Carries the handle's turn into a switch mechanism. Heights in mm from the underside of the lower frame plate.
- Lower plate 0 to 2 and crank 2.1 to 5.6: bores 8.15. The crank turns freely.
- Spacer to 12.2: bore 14.3.
- Two cams, 12.3 to 14.8 and 18.2 to 20.7, and a stop plate, 20.8 to 24.8: bores 14.15 with flats about 9.1 apart. The cams have 50° of free angle, the stop plate none.
- Upper plate 25 to 27: bore 14.15.
- Housing top 33 to 35.5: bore 14.6.
- Handle: square socket with its sides along the arm, 10.4 across at 36.5 and 10.05 at 56.5, held by an M4 screw from above that reaches 7 deep.
- Seen from above, the flats lie 37° clockwise of the handle's arm.
- Free depth below the lower plate: 2.6 within 17 across, 4.4 within 10 across. An M8 washer, 1.6 thick, lies against the plate there.
- 30 N m when forced; 920 N sideways at 16.5. It must not lift out.
- 30,000 a year.

The bores call for one stepped shaft, 60.3 mm long, turned from 14 mm C45 bar; the square and flats are then milled.

- An 8 mm journal runs through the lower plate and the crank, so the crank can turn without the shaft.
- Above it the shaft is 14 mm across, with flats 9 mm apart up to the top of the stop plate. There the full round begins again. It runs in the upper plate and rests over the stop plate, which keeps the shaft from dropping.
- The 10 mm square is 20 mm long. At 30 N m its stress is T / (0.208a³), about 145 MPa, which C45 carries.
- The M4 thread is 11 mm deep.
- A groove of 6 mm diameter below the lower plate takes a 0.7 mm circlip, which bears on the plate through the washer, so the shaft can't lift out.
- The shoulder has a 1.5 mm chamfer to find its way through the stacked plates, and a small relief beside the journal.

The model, in build123d:

```python
"""Shaft. z counts from its lower end, 3.8 below the underside of the lower frame plate; the handle's arm points to -y.

HEIGHT, SHAFT_END and the names in _Z count from the back of the switch, 42 below that underside.
"""

from build123d import *

DRAFT = 1
CUT = Mode.SUBTRACT
HEIGHT = 42
TURN = 90
ADVANCE = 8  # the flats lead this far toward off, so a handle held back by welded contacts stops that much sooner
FLATS_ANGLE = ADVANCE - TURN / 2
PLATE_T = 2
CRANK_T = 3.5
CAM_T = 2.5
CAM_GAP = 3.4
STOP_T = 4
SHAFT_D, SHAFT_FLATS, JOURNAL_D, SQUARE, SQUARE_L, SHAFT_LEAD = 14, 9, 8, 10, 20, 1.5
CLIP_GROOVE, GROOVE_W, TAP_L, DRILL_L = 6, 0.75, 11, 14
FRAME_Z = HEIGHT + PLATE_T
CRANK_Z, SPRING_Z = FRAME_Z + 0.1, 58.5
CAM_Z = [SPRING_Z - CAM_GAP / 2 - CAM_T, SPRING_Z + CAM_GAP / 2]
STOP_Z = CAM_Z[1] + CAM_T + 0.1
CLIP_Z = HEIGHT - 2.3
SHAFT_END = CLIP_Z - 1.5
HOUSING_H = 35.5
HANDLE_GAP = 1
HANDLE_Z = HEIGHT + HOUSING_H + HANDLE_GAP


def pad(size, z0, z1, at=((0, 0),), r=1.5, taper=DRAFT, mode=Mode.ADD):
    """Round or oblong pads or pockets: full size at z0, drafted toward z1."""
    with BuildSketch(Plane.XY.offset(z0)) as plan:
        with Locations(*at):
            RectangleRounded(*size, r) if isinstance(size, tuple) else Circle(size / 2)
    extrude(plan.sketch, z1 - z0, taper=taper, mode=mode)


def hole(d, z0, z1, at=((0, 0),)):
    pad(d, z0, z1, at, taper=0, mode=CUT)


def outline(*corners, mode=Mode.ADD):
    """A polygon in the open sketch; a corner's third number is its radius."""
    with BuildSketch() as shape:
        Polygon(*[c[:2] for c in corners], align=None)
        for x, y, r in (c for c in corners if len(c) == 3):
            fillet(shape.vertices().sort_by_distance((x, y, 0))[0], r)
    face = shape.face()
    add(face if face.normal_at().Z > 0 else -face, mode=mode)


SHAFT_LEVELS = [z - SHAFT_END for z in (CLIP_Z, CRANK_Z + CRANK_T + 0.4, STOP_Z + STOP_T + 0.1, HANDLE_Z, HANDLE_Z + SQUARE_L)]

groove, shoulder, flats_top, neck, top = SHAFT_LEVELS
with BuildPart() as shaft:
    with BuildSketch(Plane.XZ):
        r0, r1, r2 = CLIP_GROOVE / 2, JOURNAL_D / 2, SHAFT_D / 2
        outline((0, 0), (r1 - 0.3, 0), (r1, 0.3), (r1, groove), (r0, groove), (r0, groove + GROOVE_W), (r1, groove + GROOVE_W),
                (r1, shoulder - GROOVE_W), (r1 - 0.2, shoulder - GROOVE_W), (r1 - 0.2, shoulder), (r2 - SHAFT_LEAD, shoulder),
                (r2, shoulder + SHAFT_LEAD), (r2, top - 1), (r2 - 1, top), (0, top))
    revolve(axis=Axis.Z)
    with BuildSketch(Plane.XY.offset(neck)):
        Circle(SHAFT_D)
        Rectangle(SQUARE, SQUARE, mode=CUT)
    extrude(amount=SQUARE_L, mode=CUT)
    with BuildSketch(Plane.XY.offset(flats_top)):
        Circle(SHAFT_D)
        Rectangle(SHAFT_FLATS, 3 * SHAFT_D, rotation=FLATS_ANGLE, mode=CUT)
    extrude(amount=-flats_top, mode=CUT)
    hole(4, top, top - TAP_L)  # M4
    hole(3.3, top, top - DRILL_L)

result = shaft.part
```
